Grippers bolt to this piece, the last one of a robot arm that carries 166 kg.

On the robot's side it sits on a reducer's output: a disc Ø115 whose face is x = 0, with twelve M8 threads on Ø100, the first at 15°, and a Ø6 dowel at radius 50, 0°. The disc is open in the middle, Ø36, and an O-ring 75 × 3 in its face seals the grease against this piece. The fixed housing round it ends at x = −6. The tool face must lie at x = 20.

On the tool side it follows ISO 9409-1-125-6-M10: six M10 on Ø125, recess Ø80 H7, pin hole Ø10 H7 on the same circle. Larger grippers use six more M10 on Ø160. For zeroing, a Ø6 pin passes right through at radius 80, 270°, into the housing.

Twist torque peaks at 1,200 N·m. Tools are changed often, in a clean room, so threads must last and paint must not flake. 150 needed a year.

Frequent tool changes ask for steel threads, so I take C45 and blacken it; there is no paint to chip and the fits keep their size. A disc with fits on both sides is a turned part, and the hole pattern follows on the mill.

The second bolt circle leads to an outside of Ø184. Between reducer and tool face there are only 20 mm, while an M10 thread 15 deep needs 19.5 with its drill. The rim therefore reaches back over the output disc to x = −5. It is 25 thick there and still clears the housing by 1 mm. The same step, Ø115.08, centres the flange.

The reducer's screws sink 9 mm, below the tool face. Twelve M8 at about 23 kN hold 12 × 23,000 × 0.15 × 0.05 = 2,070 N·m by friction, above the peak. The open holes are chamfered for the hand.

The part in CadQuery (millimetres):

```python
"""Tool flange. Here x counts from the wrist's centre: the reducer's face, x = 0 in the brief, lies at 220 and the tool face at 240."""

import cadquery as cq

EDGE_BREAK = 0.4
SEAT_PLAY = 0.04
SMALL_DOWEL = (6, 16)

WRIST_LENGTH = 240
CARRIER_D = 115
CARRIER_SEAT = CARRIER_D / 2 + SEAT_PLAY
DOWEL_AT = 50  # distance from the carrier's axis, at 0 degrees

REDUCER_6_X = 220
TOOL_FLANGE_D = 184
TOOL_FLANGE = [
    (REDUCER_6_X, 0),
    (REDUCER_6_X, CARRIER_SEAT),
    (216, CARRIER_SEAT),
    (215, 58.5),
    (215, TOOL_FLANGE_D / 2 - 1),
    (216, TOOL_FLANGE_D / 2),
    (WRIST_LENGTH - 2, TOOL_FLANGE_D / 2),
    (WRIST_LENGTH, TOOL_FLANGE_D / 2 - 2),
    (WRIST_LENGTH, 40.5),
    (WRIST_LENGTH - 0.5, 40),
    (WRIST_LENGTH - 8, 40),
    (WRIST_LENGTH - 8, 0),
]

flange = cq.Workplane("XY").polyline(TOOL_FLANGE).close().revolve(360, (0, 0, 0), (1, 0, 0))

# ISO 9409-1-125-6-M10
flange = (
    flange.copyWorkplane(cq.Workplane("YZ", origin=(WRIST_LENGTH, 0, 0)))
    # tool: M10, drilled 3 pitches past the thread
    .polarArray(125 / 2, 0, 360, 6)
    .cboreHole(8.5, 10, 15, 19.5)
    # pin
    .pushPoints([(0, 62.5)])
    .hole(10, 12)
    # large tool: M10
    .polarArray(160 / 2, 0, 360, 6)
    .cboreHole(8.5, 10, 15, 19.5)
    # zero
    .pushPoints([(0, -80)])
    .hole(6, 26)
    # reducer: M8 screws, counterbored
    .polarArray(100 / 2, 15, 360, 12)
    .cboreHole(9, 15, 9, 20)
)

# Holes that stay open to the hand.
flange = flange.faces(">X").edges("%CIRCLE").filter(lambda e: e.radius() < 10).chamfer(EDGE_BREAK)

# One of the two holes of a dowel that clocks a joint
dowel = (
    cq.Workplane("YZ", origin=(REDUCER_6_X, 0, 0))
    .moveTo(DOWEL_AT, 0)
    .circle(SMALL_DOWEL[0] / 2)
    .extrude(SMALL_DOWEL[1] / 2 + 1)
)
flange = flange.cut(dowel)

result = flange
```
